- The sliding half of an overload clutch in a toy's leg drive. It must click over when a child holds the legs, at about 0.08 N m, and take up the drive again by itself.
- Datum: the flat clutch face of the driving gear, z 0, with +z toward the spring.
- From that face rise six radial teeth, 0.8 mm high, with 30 degree flanks and 0.5 mm tips, between radii 3.9 and 5.3 mm. They stand in a recess 13.4 mm across.
- The driven sleeve is 5.4 mm across near the gear. Its three keys are 1.6 mm wide there, reach 6.7 mm across and run to z 6.3 mm.
- The spring is 8.6 mm outside, 0.8 mm wire, 8 mm long when free, 4.3 N/mm. It bears on a washer at z 7.3 mm and should press with about 12 N.
- Greased; 100,000 a year.

The spring sets the thickness. For about 12 N it must be squeezed to 5.3 mm, and with the washer at 7.3 mm that leaves 2 mm for the dog. Six grooves, 0.82 mm deep, take the gear's teeth and leave about 1.2 mm behind them. To click over, the dog slides back 0.8 mm.

On 30 degree flanks at a mean radius of 4.6 mm, 12 N alone gives 12 × 4.6 × tan 30° = 32 N mm. At the top of the flanks the spring is squeezed to 4.5 mm and presses with 4.3 × 3.5 = 15 N, which gives 15 × 4.6 × tan 30° = 40 N mm. Friction on flanks and keys must supply the rest of the 0.08 N m, so the slip torque has to be tested.

The bore follows the sleeve and its three keys with 0.10 to 0.14 mm of play a side, so the dog doesn't bind as it slides. At 10.8 mm across, it covers the spring's end and clears the gear's recess. Acetal suits a part that rubs at every click. Moulding gives grooves and keyways in one shot.

The model, in CadQuery:

```python
"""Leg dog. It slides on the keys of the clutch sleeve; z = 0 is its grooved face, and +z points toward the gear, opposite to the brief's +z."""

import math
import cadquery as cq

RUN = 0.1
CLUTCH_TEETH = 6
CLUTCH_H = 0.8
CLUTCH_FLANK = 30
CLUTCH_R = (3.9, 5.4)
SLEEVE_R = 2.7
KEY_R = 3.35
KEY_W = 1.6
LEG_DOG_T = 2
LEG_DOG_ANGLE = 30


def turned(profile):
    """A body of revolution about Z from (radius, height) points."""
    ring = [(0, profile[0][1]), *profile, (0, profile[-1][1])]
    return cq.Workplane("XZ").polyline(ring).close().revolve(360, (0, 0), (0, 1))


def splines(tip, root, grow=0, draft=0.009):
    """The keyed sleeve on which a clutch dog slides."""
    spread = (tip - root) * draft
    length, width = KEY_R + grow - 1.5, KEY_W + 2 * grow
    key = (
        cq.Workplane("XY", origin=((1.5 + KEY_R + grow) / 2, 0, tip))
        .rect(length, width)
        .workplane(offset=root - tip)
        .rect(length + 2 * spread, width + 2 * spread)
        .loft(ruled=True, combine=False)
    )
    sleeve = turned([(SLEEVE_R + grow, tip), (SLEEVE_R + grow + spread, root)])
    for k in range(3):
        sleeve = sleeve.union(key.rotate((0, 0, 0), (0, 0, 1), 120 * k))
    return sleeve


def clutch_teeth(play, inner, outer, phase=0):
    """Radial teeth that hang from z = 0."""
    flank = CLUTCH_H / math.tan(math.radians(CLUTCH_FLANK))
    section = [(-0.25 - flank - play, 0), (-0.25, -CLUTCH_H - play), (0.25, -CLUTCH_H - play), (0.25 + flank + play, 0)]
    tooth = cq.Workplane("YZ", origin=(inner, 0, 0)).polyline(section).close().extrude(outer - inner)
    return [tooth.rotate((0, 0, 0), (0, 0, 1), phase + 360 * k / CLUTCH_TEETH) for k in range(CLUTCH_TEETH)]


dog = turned([(CLUTCH_R[1] - 0.1, -LEG_DOG_T), (CLUTCH_R[1], -CLUTCH_H - 0.2), (CLUTCH_R[1], 0)])
dog = dog.cut(splines(0, -LEG_DOG_T, RUN + 0.02))
for tooth in clutch_teeth(0.02, 2, CLUTCH_R[1] + 1, LEG_DOG_ANGLE):
    dog = dog.cut(tooth)

result = dog
```
